- Shuts off the air to a small whistle between notes, up to seven times a second.
- Datum: the flat seat, on the valve's axis; distances run into the chamber behind it.
- The port in the seat is 2.2 mm. A 1.0 mm stem comes through it and pushes this part 0.6 mm open; the stem then ends at 2.6.
- The chamber is 4.0 mm in bore, and a plug closes it at 5.5.
- A coil spring, 2.8 mm outside and 2.4 inside, stands on the plug and shuts the valve with 0.15 to 0.21 N. It needs 3.9 mm of length when the valve is open.
- Air at 1 kPa has to flow round the part to a whistle slot of 0.30 mm².
- 36 a year.

The part has to cover the port, let air past and centre a spring, which a stepped brass turning does in one holding.

The disc is 3.4 mm across. After a 0.1 mm chamfer its face is 3.2 mm, so it laps the 2.2 mm port by 0.5 mm all round. In the 4.0 mm chamber it leaves a ring of 3.5 mm², more than ten times the whistle's slot, so it doesn't throttle the note.

Open, the face stands at 0.6 and the plug at 5.5. Taking off 3.9 mm for the spring leaves 1.0 mm, which is the disc's thickness. Behind it a boss of 2.1 mm stands 1.2 mm into the spring's 2.4 mm inside and keeps it central.

The bore is 1.05 mm right through. That leaves a film for adhesive on the 1.0 mm stem, which reaches 2 mm into it.

The part in OpenSCAD (millimetres):

```openscad
// Valve head.

$fn = 96;

bore = 1.05;
lead = 0.1;      // lead-in on the outer edges

head_d = 3.4;
head_end = 1;
neck_d = 2.1;
neck_end = 2.2;

// Half section of the turned piece along z
module half_section() {
    polygon([
        [bore / 2, 0],
        [head_d / 2 - lead, 0],
        [head_d / 2, lead],
        [head_d / 2, head_end - lead],
        [head_d / 2 - lead, head_end],
        [neck_d / 2, head_end],
        [neck_d / 2, neck_end - lead],
        [neck_d / 2 - lead, neck_end],
        [bore / 2, neck_end]
    ]);
}

rotate_extrude() half_section();
```
